Six M12 screws hold a lift platform to its arm, and each needs a firm anchorage inside the platform's hollow side member. That member is a steel tube 60 mm wide with 6 mm walls and a 24 mm hole straight through both; counted from its outer face, against which the arm is clamped, the screw enters 17 mm deep. A full stack pulls the worst-placed screw with about 13 kN, nothing may stand proud of the outer face, and 420 pieces are needed a year for indoor use.

A thread in the 6 mm wall alone would give the M12 screw half a diameter of grip, and the screw's pull could bend that one wall outward. The anchorage is therefore a solid round that passes through both walls and is welded to each. It is turned from S235 bar, which welds readily, and is drilled and tapped in the same set-up.

The diameter is 23.9 mm, an easy fit in the 24 mm holes. At 64 mm long, it lies flush with the outer face and stands 4 mm out of the inner wall, where a fillet weld can run round it. A 1 mm chamfer breaks the edge at the flush end.

The blind thread is 24 mm deep, so the screw's 17 mm never reaches its end. With 17 mm engaged, 13 kN shears the thread with only about 30 MPa.

CAD program (build123d, mm):

```python
"""Platform boss."""

from collections import namedtuple
from build123d import *

HIGH = (Align.CENTER, Align.CENTER, Align.MAX)
PITCH = {3: 0.5, 4: 0.7, 5: 0.8, 6: 1, 8: 1.25, 10: 1.5, 12: 1.75, 16: 2}  # ISO 261
Tube = namedtuple("Tube", "w h wall r")
PLATFORM = Tube(60, 200, 3, 6)
BOSS_D, BOSS_PLAY, BOSS_L, BOSS_THREAD = 24, 0.1, PLATFORM.w + 4, 24


def turned(*profile):
    """The solid that a half section of (radius, z) corners sweeps about z."""
    with BuildPart() as solid:
        with BuildSketch(Plane.XZ):
            Polygon(*profile, align=None)
        revolve(axis=Axis.Z)
    return solid.part


def drilled_depth(d, thread):
    return thread + 3 * PITCH[d]


def blind_thread(d, depth, mouth, outward):
    """A tapped blind hole with its core hole and drill point, in the part at hand."""
    core, end = (d - PITCH[d]) / 2, drilled_depth(d, depth)
    hole = turned((0, 0), (0, -end - 0.6 * core), (core, -end), (core, -depth), (d / 2, -depth), (d / 2, 0))
    with Locations(Plane(mouth, z_dir=outward)):
        add(hole, mode=Mode.SUBTRACT)


with BuildPart() as boss:
    Cylinder((BOSS_D - BOSS_PLAY) / 2, BOSS_L, align=HIGH)
    chamfer(boss.edges().sort_by(Axis.Z)[-1], 1)
    blind_thread(12, BOSS_THREAD, (0, 0, 0), (0, 0, 1))

result = boss.part
```
